Between a robot arm's standard tool face (ISO 9409-1-31.5-4-M5, 68 mm across) and its gripper goes a part that also gives the wrist camera its plug. From the front of the 2 mm camera bracket that lies on the tool face, the face's 20 mm centring bore reaches back to -6 mm and its 5 mm pin stands out by 4 mm; the gripper's rear wall has four M3 screws at ±18 and ±7.5 mm, which enter 6 mm, and a 4 mm lead at its centre. The camera's round socket, 8 mm across and 15 mm long with a 10 mm head, faces sideways. A 1 kg load hangs 190 mm beyond the gripper's rear, rain gets into the gripper, and since all this sits 0.6 m out from the shoulder, weight counts; 200 a year.

A round spacer does the job, so it is turned from 6061-T6, then drilled and tapped.

A spigot just under 20 mm, 5 mm long, passes the bracket and centres in the tool face. Four M5 screws go in from the front through 9 mm counterbores and clamp on 7 mm of metal. The pin has a 5.2 mm hole.

The height of 20 mm gives the camera's socket its place: an 8 mm radial hole at 12 mm, between two screw heads. The gripper's M3 threads are 9 mm deep. The load puts 9.81 × 0.19 = 1.9 N·m on them, or 1,860 / 15 / 2 = 62 N a screw across the narrow pitch.

A groove from 46 to 64 mm diameter, 17.5 mm deep, hollows the part from behind and saves about 70 g. It leaves a 2 mm skin, and the bracket covers it. The 16 mm bore passes the lead and takes a sealing insert against rain. The M5 holes and the pin's hole run right through as well, so the M5 screws and the faces of tool, bracket and spacer go together with anaerobic sealant.

The model, in FreeCAD:

```python
"""Gripper adapter."""

import FreeCAD as App
import Part
from FreeCAD import Vector
from math import cos, radians, sin

BARREL = 68
LEAD_IN = 0.5
FLANGE_PCD = 31.5
FLANGE_BORE = 20
FLANGE_PIN = 5
ADAPTER_H, ADAPTER_SCREWS = 20, (36, 15)
LEAD_Z, LEAD_PORT, ADAPTER_HOLLOW = 12, 8, (46, 64, 17.5)
ADAPTER_BORE = 16
CLEARANCE = {2.5: 2.9, 3: 3.4, 4: 4.5, 5: 5.5, 6: 6.6}


def polar(radius, angle, about=(0, 0)):
    return about[0] + radius * cos(radians(angle)), about[1] + radius * sin(radians(angle))


def circle_of(pcd, count):
    """Evenly spaced places that straddle the x axis."""
    return [polar(pcd / 2, (k + 0.5) * 360 / count) for k in range(count)]


def corners_of(wide, high, about=(0, 0)):
    return [(about[0] + i * wide / 2, about[1] + j * high / 2) for i in (-1, 1) for j in (-1, 1)]


def rod(d, start, end, at=(0, 0)):
    return Part.makeCylinder(d / 2, end - start, Vector(at[0], at[1], start))


def holes(shape, d, start, end, at=((0, 0),)):
    for place in at:
        shape = shape.cut(rod(d, start, end, place))
    return shape


def turned(corners):
    """Revolves corners (radius, height) about the z axis."""
    points = [Vector(radius, 0, height) for radius, height in corners]
    face = Part.Face(Part.makePolygon(points + points[:1]))
    return face.revolve(Vector(0, 0, 0), Vector(0, 0, 1), 360)


def adapter_body():
    r, pilot, bore = BARREL / 2, FLANGE_BORE / 2 - 0.02, ADAPTER_BORE / 2
    return turned([(bore, -5), (pilot - LEAD_IN, -5), (pilot, -4.5), (pilot, 0), (r - 0.4, 0), (r, 0.4), (r, ADAPTER_H - 1), (r - 1, ADAPTER_H),
                   (bore + 1, ADAPTER_H), (bore, ADAPTER_H - 1)])


def ring(bore, outside, start, end):
    return rod(outside, start, end).cut(rod(bore, start, end))


part = adapter_body()
part = part.cut(ring(*ADAPTER_HOLLOW[:2], 0, ADAPTER_HOLLOW[2]))
part = holes(part, CLEARANCE[5], 0, 7, circle_of(FLANGE_PCD, 4))
part = holes(part, 9, 7, ADAPTER_H, circle_of(FLANGE_PCD, 4))
part = holes(part, FLANGE_PIN + 0.2, 0, ADAPTER_H, [(FLANGE_PCD / 2, 0)])
part = holes(part, 3, ADAPTER_H - 9, ADAPTER_H, corners_of(*ADAPTER_SCREWS))
part = part.cut(Part.makeCylinder(LEAD_PORT / 2, BARREL, Vector(0, 0, LEAD_Z), Vector(0, 1, 0)))  # camera socket

result = part.removeSplitter()
Part.show(result)
```
